One pivot has to serve two mechanisms on a warehouse robot, on either side of an 8 mm frame plate with a 25 mm reamed hole. All distances are from the plate's outer face. Outside, a suspension arm rocks 3° each way on dry bushes of 30 mm bore; its hub, 50 mm across at the inner end with a 42 mm bush flange standing 2 mm out of it, lies between 6.1 and 39.1 mm out, pushes up with 7 kN and adds a tipping moment of about 75 N m. Inside, a lift shaft's bearing of 25 mm bore sits 10 to 30 mm in and presses down with 5.5 kN. The arm must come off for service without touching the lift. The yearly need is 1000.

I turn it in one piece from 42CrMo4: a 25 pin inward, a flange against the plate and a 30 journal outward. The pin is 33 long, enough to pass the plate and the whole bearing. The flange is 76 across and takes four M6 screws. It is 5.9 thick, so its face is also the hub's inner thrust face with 0.2 to spare. The screws are countersunk, because the hub turns about 2 mm in front of them.

The journal ends 46.3 out, with a groove for a standard circlip and room for a 2.5 thrust washer. With the circlip off, the arm slides away while the pin still holds the lift shaft.

Where it leaves the flange, the journal sees 7 kN × 16.7 mm + 75 N m = 192 N m, or 73 MPa. The pin sees 5.5 kN × 12 mm at the plate's inner face, or about 44 MPa.

The part in build123d (millimetres):

```python
"""Hinge stub."""

from math import cos, radians, sin
from build123d import *

PLATE_8 = 7.94
PLATE_19 = 19.05
CLEAR = {3: 3.4, 4: 4.5, 5: 5.5, 6: 6.6, 8: 9, 10: 11}  # ISO 273 clearance holes


def polar(r, angle, centre=(0, 0)):
    return (centre[0] + r * cos(radians(angle)), centre[1] + r * sin(radians(angle)))


def ring(r, count, start=0, centre=(0, 0)):
    return [polar(r, start + 360 * k / count, centre) for k in range(count)]


WEB_Y = 284
SHAFT_D = 30
RUN = 0.04
STUB_D, STUB_FLANGE, STUB_L, STUB_SCREWS = 25, (76, 5.9), 33, ring(29, 4, 45)
WEB_OUT = WEB_Y + PLATE_8
ROCKER_Y = 305
BOSS_L = 29
ROCKER_MID = ROCKER_Y + PLATE_19 / 2
THRUST_WASHER = (30.1, 42, 2.5)  # DIN 988 support washer
ON_Z = (Align.CENTER, Align.CENTER, Align.MIN)
CUT = Mode.SUBTRACT


def bore(d, spots=((0, 0),), z0=-500, z1=500, plane=Plane.XY):
    """Round holes at the spots of a plane, from z0 to z1 along its normal."""
    with Locations(*[plane.location * Pos(x, y, z0) for x, y in spots]):
        Cylinder(d / 2, z1 - z0, align=ON_Z, mode=CUT)


def countersink(d, spots, z):
    with Locations(*[(x, y, z - d / 2) for x, y in spots]):
        Cone(0, d / 2, d / 2, align=ON_Z, mode=CUT)


def outline(points, r=0, plane=Plane.XY, grow=0):
    """A polygon with rounded corners; a third number in a point is that corner's own radius."""
    turn = sum(a[0] * b[1] - b[0] * a[1] for a, b in zip(points, [*points[1:], points[0]]))
    with BuildSketch(mode=Mode.PRIVATE) as sketch:
        Polygon(*[p[:2] for p in (points if turn > 0 else points[::-1])], align=None)
        for p in points:
            if radius := p[2] if len(p) > 2 else r:
                fillet(sketch.vertices().sort_by_distance((*p[:2], 0))[0], radius)
        if grow:
            offset(amount=grow)
    return plane * sketch.sketch


def half_section(points):
    """The (radius, z) section of a turned piece, to revolve about z."""
    return outline(points, plane=Plane.XZ)


JOURNAL_R, SHAFT_GROOVE = (SHAFT_D - RUN) / 2, (28.6, 1.6, 4.5)  # DIN 471: diameter, width, far wall from the end


def shaft_tip(z):
    """A pivot's end beyond z, with the circlip's groove."""
    r, floor, width, end = JOURNAL_R, SHAFT_GROOVE[0] / 2, SHAFT_GROOVE[1], z + SHAFT_GROOVE[2]
    return [(r, z), (floor, z), (floor, z + width), (r, z + width), (r, end - 0.8), (r - 0.8, end), (0, end)]


def flanged_pin(r, length):
    return [(0, -length), (r - 1, -length), (r, 2 - length), (r, 0), (STUB_FLANGE[0] / 2, 0), (STUB_FLANGE[0] / 2, STUB_FLANGE[1]), (0, STUB_FLANGE[1])]


HINGE_CLIP = ROCKER_MID + BOSS_L / 2 + 2.2 + THRUST_WASHER[2] - WEB_OUT
STUB_R = STUB_D / 2 - 0.01  # g6 in the side web's reamed hole
LIFT_STUB_SECTION = flanged_pin(STUB_R, STUB_L)
HINGE_STUB_SECTION = [*LIFT_STUB_SECTION[:-1], (JOURNAL_R, STUB_FLANGE[1]), *shaft_tip(HINGE_CLIP)]
section = HINGE_STUB_SECTION

with BuildPart() as stub:
    revolve(half_section(section), Axis.Z)
    bore(CLEAR[6], STUB_SCREWS)
    countersink(13.6, STUB_SCREWS, STUB_FLANGE[1])

result = stub.part
```
